The flat 6 mm aluminium deck of an aircraft's fuel tank has an opening 270 mm wide that runs 69 mm forward from an upright bulkhead, through which a welder finishes the seams below. This part then shuts it for good, fuel-tight, against 10 kPa from within when the aircraft pulls 5 g inverted. A wing support stands on the deck 15 mm ahead of the opening, and 60 tanks are built a year.

A permanent, fuel-tight closure on a welded deck is best welded too: a bolted hatch would add a seal and a ring of threaded holes that could leak. The plate is 5052-H32, laser-cut to 280 × 74 mm with no bends.

It lies on top of the deck and laps the opening by 5 mm at the front and both sides, so the fillet weld has a ledge and the plate needs no fitting into the hole. The lap is kept short because the wing support is near; 10 mm stays free for the weld. The rear edge butts on the bulkhead.

Pressure from within lifts the plate off its ledge, so it spans the full 74 mm from the front weld to the bulkhead. At 3 mm, it carries 10 kPa at 0.75 × 0.01 × 74² ÷ 3² = 4.6 MPa, far below the 80 MPa or so at which the metal beside a weld yields.

CAD program (build123d, mm):

```python
"""Tank closing plate. Welded over the deck's opening once the seams beneath it are done.

y points forward and z up, from an origin on the aircraft's axis at its nose: the bulkhead's front face is at y = -2289, the deck's top at z = 65.
"""

from build123d import *

SKIN = 3
BAY_BULKHEAD = 2289
DECK_TOP = 65
DECK_OPENING, CLOSING_LAP = (270, 69), 5  # for the torch, ahead of the bay bulkhead

with BuildPart() as plate:
    with BuildSketch(Plane.XY.offset(DECK_TOP)):
        with Locations((0, -BAY_BULKHEAD)):
            Rectangle(DECK_OPENING[0] + 2 * CLOSING_LAP, DECK_OPENING[1] + CLOSING_LAP, align=(Align.CENTER, Align.MIN))
    extrude(amount=SKIN)

result = plate.part
```
